- Encloses the centring spring of an air-piloted spool valve, between the valve body and a pilot cap, both 22 x 35 mm in section.
- Datum: the joint with the body, x = 0, on the spool's axis.
- From the body an 11.6 mm spigot projects 5 mm, and two 5.2 mm bosses project 6 mm at (y, z) = (−7.5, 14) and (7.5, −14). M3 screws run through to the bosses from the cap.
- Two spring seats, 15.5 mm across, slide inside. One rests on the spigot; the other needs a fixed stop at x = 18.
- The spool's 6 mm tail, with a 9 mm clip, passes beyond that stop.
- On the far face a piston lands with its rim, 12.6 to 18.7 mm across.
- The stop takes 227 N at 8 bar, 425 N at proof.
- The spring space must breathe toward the cap.
- 20,000 a year.

The stop at x = 18 settles the layout: a 16.5 mm pocket, 18 deep, whose floor is the stop. The pocket leaves 0.5 mm round the seats and 2.75 mm side walls. A 10.5 mm hole in the floor lets the clip through with 0.75 mm to spare all round, and lets the spring space breathe.

At 19.5 mm overall the floor is 1.5 thick. Taken as a strip 3 mm long, loaded at its inner edge, it sees 6 × (425 / (π × 16.5)) × 3 / 1.5² = 66 MPa at proof, which 6063-T6 bears.

The block is sawn from an extrusion of its neighbours' section, so its long sides need no milling; the edges at its ends are broken 0.2 mm. Sockets 5.4 x 6.3 take the bosses and locate it, and 3.4 mm holes pass the screws. I mill pocket, sockets and joint face from one side, so that they agree, and paint only the outside.

The model, in CadQuery:

```python
"""Spring housing. The face that meets the body is at x = 0."""

import cadquery as cq

WIDTH, HEIGHT, CORNER_R = 22, 35, 1
HOUSING_L = 19.5
EDGE_BREAK = 0.2
SCREWS = [(-7.5, 14), (7.5, -14)]
SCREW_HOLE_D = 3.4
SOCKET_D = 5.4
SOCKET_DEPTH = 6.3
POCKET_D, POCKET_L, TAIL_BORE_D = 16.5, 18, 10.5


def make_block(length):
    """A length of the common section, along +x from 0."""
    return (
        cq.Workplane("YZ")
        .rect(WIDTH, HEIGHT)
        .extrude(length)
        .edges("|X")
        .fillet(CORNER_R)
    )


def screw_holes(length):
    """Both screw holes of a block, from its joint face at x = 0, with sockets for the body's bosses."""
    holes = cq.Workplane("YZ").pushPoints(SCREWS).circle(SCREW_HOLE_D / 2).extrude(length)
    sockets = cq.Workplane("YZ").pushPoints(SCREWS).circle(SOCKET_D / 2).extrude(SOCKET_DEPTH)
    return holes.union(sockets)


housing = (
    make_block(HOUSING_L)
    .faces("|X")
    .edges()
    .chamfer(EDGE_BREAK)
    .faces("<X")
    .workplane(origin=(0, 0, 0))
    .cboreHole(TAIL_BORE_D, POCKET_D, POCKET_L)
    .cut(screw_holes(HOUSING_L))
)

result = housing
```
